Please design the sleeve nut that locks a drone's folding arm open. It is turned by one wet, gloved hand, with no tools, several times a day in dust and spray.

Datum: the joint face, x outward. Both halves of the joint are 47 mm in diameter there and may sit up to 0.2 mm out of line. The fixed half has an M50 x 2 male thread from x = -27.5 to -17.5. The moving half ends its 47 mm flange at x = 18 and goes on as a 44 mm sleeve. Your part must pull that flange inward and hold the faces shut under 98 N·m of bending. Unlocked, it stays on the sleeve between x = 18 and screw heads at x = 67.5. A 44 x 1.5 mm O-ring, carried in your part, should keep it from working loose. Yearly need: 1,800, six per machine.

Grip comes first: twelve ribs, 6 mm wide and 57 mm over their tops. At 1,800 a year the ribs come with a 6061 extrusion, and only the bore and ends are turned. It is anodised all over, and thread and lip are greased.

The length is 49 mm, which fits the parking space on the sleeve. A thread 10 mm long engages for 7.5 mm, nearly four turns. A 4 mm relief follows. The bore is 47.3 mm, with a cone from 48 mm over 1 mm that leads it on to a nose slightly out of line.

At the far end a 6 mm lip closes to 44.3 mm and bears on the flange over 1.35 mm. Bending of 98 N·m loads that ring by 98,000 / (π x 22.8²) = 60 N/mm at most, or 44 MPa. A groove of 46.5 mm in the lip squeezes the O-ring by 0.25 mm against the sleeve. Hand torque won't keep the faces shut. For that the lip must first press on the flange with 60 N/mm all round, which is 60 x 2π x 22.8 = 8,600 N. With a friction of 0.12 at the greased thread and lip, this takes 8.6 x (0.32 + 0.12 x 51) = 55 N·m. A wet, gloved hand gives about 8 N·m at best, so the faces begin to open at 14 N·m of bending. The lip still holds the arm, but the collar misses this need sevenfold.

No sleeve nut that is gripped round its ribs cures that. A wider one needs less force, but its friction acts on a longer arm, so the torque stays about the same. A thrust bearing under the lip still leaves 8.6 x (0.32 + 0.12 x 28) = 32 N·m. A fixed handle that gives 55 N·m at a pull of 200 N is 275 mm long. It would stand out across the arm, in flight and folded, and have to swing round nearly four times at each locking.

The lead engineer therefore has to choose before the collar is made:
- Allow a tool: a hinged spanner, 275 mm long, that closes round the ribs. The collar keeps its shape. Preload and bending together load its lip by 120 N/mm at most, or 89 MPa, and 6061-T6 yields at about 240 MPa.
- Keep to bare hands: two over-centre latches on opposite sides of the joint, closed in turn, with 4,300 N each. Both halves then need anchors for them, and the collar and its thread go.

The latches are the better choice, because a collar that is only hand-tight looks locked. Either lock is to be tested under 98 N·m.

CAD program (FreeCAD, mm):

```python
"""Lock collar. x = 0 is its threaded end, which stands at x = -25 from the joint face when locked; x runs outward.
Slides over the open joint and screws on the fixed half; its lip draws the moving half's flange home. Thread and lip are anodised and greased."""

import math
import FreeCAD as App
import Part
from FreeCAD import Vector

FOLD_SLEEVE_D = 44
NOSE_D = 47
THREAD_D, THREAD_P = 50, 2
COLLAR_L, COLLAR_D, COLLAR_RIB_D, COLLAR_RIBS, COLLAR_RIB_W, COLLAR_END = 49, 53.5, 57, 12, 6, 6
COLLAR_LIP = 6
COLLAR_THREAD_L = 10
COLLAR_RELIEF = (50.4, 4)
COLLAR_PLAY = 0.3
COLLAR_LEAD_IN = 1  # the cone that leads the bore on to the fixed nose
ORING_GROOVE = (46.5, 2)


def turned_x(profile):
    """The body that a profile of (x, diameter) sweeps about X."""
    points = [Vector(x, -d / 2, 0) for x, d in profile]
    face = Part.Face(Part.makePolygon(points + points[:1]))
    return face.revolve(Vector(0, 0, 0), Vector(1, 0, 0), 360)


def collar_section():
    """The ribbed outline of the collar, on the YZ plane."""
    def at(radius, angle):
        return Vector(0, radius * math.cos(angle), radius * math.sin(angle))

    root_r, rib_r = COLLAR_D / 2, COLLAR_RIB_D / 2
    root_a = math.asin(COLLAR_RIB_W / 2 / root_r)
    rib_a = math.asin(COLLAR_RIB_W / 2 / rib_r)
    pitch = 2 * math.pi / COLLAR_RIBS
    edges = []
    for i in range(COLLAR_RIBS):
        a = i * pitch
        edges += [
            Part.LineSegment(at(root_r, a - root_a), at(rib_r, a - rib_a)).toShape(),
            Part.Arc(at(rib_r, a - rib_a), at(rib_r, a), at(rib_r, a + rib_a)).toShape(),
            Part.LineSegment(at(rib_r, a + rib_a), at(root_r, a + root_a)).toShape(),
            Part.Arc(at(root_r, a + root_a), at(root_r, a + pitch / 2), at(root_r, a + pitch - root_a)).toShape(),
        ]
    return Part.Face(Part.Wire(edges))


LIP_X, LIP_D, ORING_X = COLLAR_L - COLLAR_LIP, FOLD_SLEEVE_D + 0.3, COLLAR_L - COLLAR_LIP / 2
COLLAR_END_D, COLLAR_BORE = COLLAR_D - 0.5, NOSE_D + COLLAR_PLAY
COLLAR_BORE_X = COLLAR_THREAD_L + COLLAR_RELIEF[1]
COLLAR_MOUTH = [(COLLAR_BORE_X, THREAD_D - THREAD_P), (COLLAR_BORE_X + COLLAR_LEAD_IN, COLLAR_BORE)]
COLLAR_OUTSIDE = [(0, COLLAR_END_D - 0.8), (0.4, COLLAR_END_D), (COLLAR_END, COLLAR_END_D), (COLLAR_END + 2.5, COLLAR_RIB_D + 1),
                  (COLLAR_L - COLLAR_END - 2.5, COLLAR_RIB_D + 1), (COLLAR_L - COLLAR_END, COLLAR_END_D), (COLLAR_L - 1.5, COLLAR_END_D), (COLLAR_L, COLLAR_END_D - 3)]
COLLAR_INSIDE = [(0, THREAD_D), (COLLAR_THREAD_L, THREAD_D), (COLLAR_THREAD_L, COLLAR_RELIEF[0]), (COLLAR_BORE_X, COLLAR_RELIEF[0]),
                 *COLLAR_MOUTH, (LIP_X, COLLAR_BORE), (LIP_X, LIP_D), (ORING_X - ORING_GROOVE[1] / 2, LIP_D),
                 (ORING_X - ORING_GROOVE[1] / 2, ORING_GROOVE[0]), (ORING_X + ORING_GROOVE[1] / 2, ORING_GROOVE[0]), (ORING_X + ORING_GROOVE[1] / 2, LIP_D), (COLLAR_L, LIP_D)]

collar = collar_section().extrude(Vector(COLLAR_L, 0, 0))
collar = collar.common(turned_x(COLLAR_OUTSIDE + COLLAR_INSIDE[::-1])).removeSplitter()

result = collar
Part.show(result)
```
